The plastic front cover of a pallet truck needs a firm fixing point near each top corner. Please design the piece that carries it from the frame.

Measure x backwards from the truck's front datum, and y outwards from its centre plane. The frame's side plate is steel, 15 mm thick. Its inner face is at y = 328, and its front edge at this height lies between x = 153 and 159. The cover is 4 mm thick, and the flat back of its fixing pad is at x = 100. Its M6 × 12 screw, on a 1.6 mm washer, comes in from the front at y = 200.

People lean on the cover: allow 200 N backwards at each screw. Indoor use. We need 240 a year.

The screw sits 128 mm inboard of the side plate and over 50 mm ahead of its edge, so the piece has to reach across a corner. A strip of S235, 30 × 6 mm, laser-cut and bent twice, does this in one part.

One leg lies flat on the side plate's inner face for welding. The middle runs slantwise to the cover, and the front leg lies square behind the pad at x = 100.

Leaning gives 200 N × 128 mm = 25.6 Nm. Over a section modulus of 30 × 6²/6 = 180 mm³ that is 142 MPa, under the 235 MPa yield.

The 6 mm thickness also holds the thread. The screw has 6.4 mm left after cover and washer, so an M6 thread straight in the strip is fully used and no nut is needed behind the cover. The strip is symmetrical about its mid height, so turned over it serves the other side.

The model, in build123d:

```python
"""Panel bracket."""

from math import copysign, radians, sin, tan
from build123d import *

CUT = Mode.SUBTRACT
X, Y, Z = Vector(1, 0, 0), Vector(0, 1, 0), Vector(0, 0, 1)
SIDES = (-1, 1)


def seat(x, y, z, way=Z):
    """A place whose z axis points out of the work, as a screw's head does."""
    return Plane((x, y, z), x_dir=Y if abs(way.X) > 0.9 else X - way * way.X, z_dir=way).location


COVER = 4
PANEL_SCREWS = [seat(96, s * 200, 759, -X) for s in SIDES]
UPRIGHT_Y = 355
UPRIGHT_T = 12
BOX_Y = UPRIGHT_Y - UPRIGHT_T
FRAME_T = 15
PLATE_T = 6


def trace(corners, closed=True):
    """Lines and arcs through corners (u, v) or (u, v, radius)."""
    points, turns, edges = [Vector(*c[:2]) for c in corners], [], []
    for k, (p, corner) in enumerate(zip(points, corners)):
        if len(corner) > 2 and corner[2]:
            a, b, r = (points[k - 1] - p).normalized(), (points[(k + 1) % len(points)] - p).normalized(), corner[2]
            half = radians(a.get_angle(b)) / 2
            turns.append((p + a * (r / tan(half)), p + (a + b).normalized() * (r / sin(half) - r), p + b * (r / tan(half))))
        else:
            turns.append((p,))
    for k, turn in enumerate(turns):
        if len(turn) == 3:
            edges.append(Edge.make_three_point_arc(*turn))
        following = turns[(k + 1) % len(turns)][0]
        if (closed or k + 1 < len(turns)) and (following - turn[-1]).length > 1e-4:
            edges.append(Edge.make_line(turn[-1], following))
    return Wire(edges)


def shape(*corners):
    return Face(trace(corners))


def inset(corners, by, closed=True):
    """The corners moved to the left of their way, with radii to match."""
    moved, n = [], len(corners)
    for k, c in enumerate(corners):
        p = Vector(*c[:2])
        a, b = (p - Vector(*corners[k - 1][:2])).normalized(), (Vector(*corners[(k + 1) % n][:2]) - p).normalized()
        if not closed:
            a, b = (b if k == 0 else a), (a if k == n - 1 else b)
        q = p + Z.cross(a + b) * (by / (1 + a.dot(b)))
        moved.append((q.X, q.Y, max(c[2] - copysign(1, a.cross(b).Z) * by, 0) if len(c) > 2 and c[2] else 0))
    return moved


def strip(path, t):
    """A band of thickness t to the left of the path."""
    return shape(*path, *reversed(inset(path, t, closed=False)))


def folded(path, t, r=None):
    """The section of a sheet that lies to the left of the path, bent with inner radius r."""
    bent = [path[0]]
    for a, b, c in zip(path, path[1:], path[2:]):
        left = (b[0] - a[0]) * (c[1] - b[1]) > (b[1] - a[1]) * (c[0] - b[0])
        bent.append((*b, (r or t) + t * left))
    return strip([*bent, path[-1]], t)


def plan_view(face, z0, z1, mode=Mode.ADD):
    """Extrudes a face drawn in x and y."""
    extrude(Plane.XY.offset(z0) * face, z1 - z0, dir=Z, mode=mode)


def drilled(places, d, depth, start=0):
    """Holes from start to depth below these places."""
    with Locations(*[p * Pos(0, 0, -start) for p in places]):
        Cylinder(d / 2, depth - start, align=(Align.CENTER, Align.CENTER, Align.MAX), mode=CUT)


def finished(part):
    return part.part.solid() if len(part.part.solids()) == 1 else part.part


face = PANEL_SCREWS[1].position
with BuildPart() as part:
    plan_view(folded([(205, BOX_Y - FRAME_T), (152, BOX_Y - FRAME_T), (face.X + COVER, 232), (face.X + COVER, 184)], PLATE_T), -15, 15)
    drilled([seat(face.X, face.Y, 0, -X)], 6, COVER + PLATE_T)

result = finished(part)
```
